A drone's landing leg is a carbon tube, 16 mm outside, that stands on the ground 249.5 mm below a metal plate in the motor pod. Design the piece that joins the tube to the plate.

The plate is 2.5 mm thick, with four 2.9 mm holes at ±12.8 mm along the arm and ±4 across. Below it is a thin plastic cover that mustn't be loaded. Its underside is 24.5 mm down. It has two openings, each from 9.7 to 16.8 mm from the middle along the arm and 16.6 wide. The space between them is taken by the cover and a light's wires.

Landing pushes up with 70 N. A foot can also be knocked sideways with 30 N at the ground. Expect wet grass and grit, and 240 pieces a year.

The load has to pass a cover without touching it, so the top is a yoke with two cheeks. They stand 20 mm apart inside and lie within a 33 mm circle, 16 mm wide. That leaves 0.3 mm to the cover's openings all round.

M2.5 threads, 6.2 mm deep, take four screws through the plate. Below them the cheeks are waisted to a 27 mm circle to save weight. A sideways knock across the arm bends the waist's lower end with 30 N x 229.5 mm = 6.9 N m, or 41 MPa. That is low for 6061. The knock is worst in the floor below, between the sleeve and the cheeks: 30 N x 217 mm = 6.5 N m twists its two sides, 3.3 N m each. Reckoned as a plain strip of 16 x 2.5 mm, each side sees about 110 MPa in shear. 6061-T6 yields in shear at about 160 MPa, so the floor holds, but with a margin of only 1.45.

Under the cover the cheeks join in a floor, 4 mm thick over the sleeve and 2.5 mm beside it, and a 21 mm sleeve follows. Its 16.2 mm bore takes 20.5 mm of the tube with 0.1 mm a side for epoxy. The mouth is chamfered to lead the tube in.

The sleeve is turned and the yoke milled from the same bar. Anodising keeps the aluminium apart from the carbon.

The model, in OpenSCAD:

```openscad
// Leg socket. x runs along the arm; z = 0 is the arm's axis, 15.5 mm above the underside of the plate.

$fn = 96;
eps = 0.01;

TAP_DRILL = 2.05;               // for M2.5
RUN_OUT = 1.5;                  // drilled depth under a blind thread
LEAD_IN = 0.5;
LEG_D = 16;
BOND = 0.2;                     // play of a bonded seat
MOUNT_BOTTOM = -13;
LEG_PLATE_T = 2.5;
LEG_PLATE_Z = MOUNT_BOTTOM - LEG_PLATE_T;

YOKE_D = 33;
YOKE_W = 16;
YOKE_TOP = LEG_PLATE_Z;
YOKE_BOTTOM = -49;
YOKE_GAP = 20;
YOKE_FLOOR = -46.5;
YOKE_WAIST_D = 27;              // inside the cover
YOKE_WAIST = [-38.5, -24];
YOKE_THREAD = 6.2;
YOKE_HOLES = [for (x = [-12.8, 12.8], y = [-4, 4]) [x, y]];

SOCKET_D = 21;
SOCKET_END = -71;
SOCKET_SEAT = -50.5;

seat = LEG_D + BOND;

// A blind thread, down from z = 0.
module tapped(d, drill, depth) {
    translate([0, 0, -depth])
        cylinder(d = d, h = depth + eps);
    translate([0, 0, -depth - RUN_OUT])
        cylinder(d = drill, h = depth + RUN_OUT + eps);
}

// Revolves a profile of [diameter, place along the axis].
module turned(profile) {
    rotate_extrude()
        polygon([for (p = profile) [p[0] / 2, p[1]]]);
}

// A block centred on the z axis, from z0 to z1.
module block(x, y, z0, z1) {
    translate([-x / 2, -y / 2, z0])
        cube([x, y, z1 - z0]);
}

module yoke() {
    slope = (YOKE_D - YOKE_WAIST_D) / 2;

    difference() {
        intersection() {
            turned([
                [0, YOKE_BOTTOM],
                [YOKE_D, YOKE_BOTTOM],
                [YOKE_D, YOKE_WAIST[0]],
                [YOKE_WAIST_D, YOKE_WAIST[0] + slope],
                [YOKE_WAIST_D, YOKE_WAIST[1] - slope],
                [YOKE_D, YOKE_WAIST[1]],
                [YOKE_D, YOKE_TOP],
                [0, YOKE_TOP]
            ]);
            block(2 * YOKE_D, YOKE_W, YOKE_BOTTOM - 1, YOKE_TOP + 1);
        }
        block(YOKE_GAP, YOKE_D, YOKE_FLOOR, YOKE_TOP + eps);
        for (p = YOKE_HOLES)
            translate([p[0], p[1], YOKE_TOP])
                tapped(2.5, TAP_DRILL, YOKE_THREAD);
    }
}

module socket() {
    turned([
        [0, SOCKET_SEAT],
        [seat, SOCKET_SEAT],
        [seat, SOCKET_END + LEAD_IN],
        [seat + 2 * LEAD_IN, SOCKET_END],
        [SOCKET_D - 2 * LEAD_IN, SOCKET_END],
        [SOCKET_D, SOCKET_END + LEAD_IN],
        [SOCKET_D, YOKE_BOTTOM],
        [0, YOKE_BOTTOM]
    ]);
}

union() {
    yoke();
    socket();
}
```
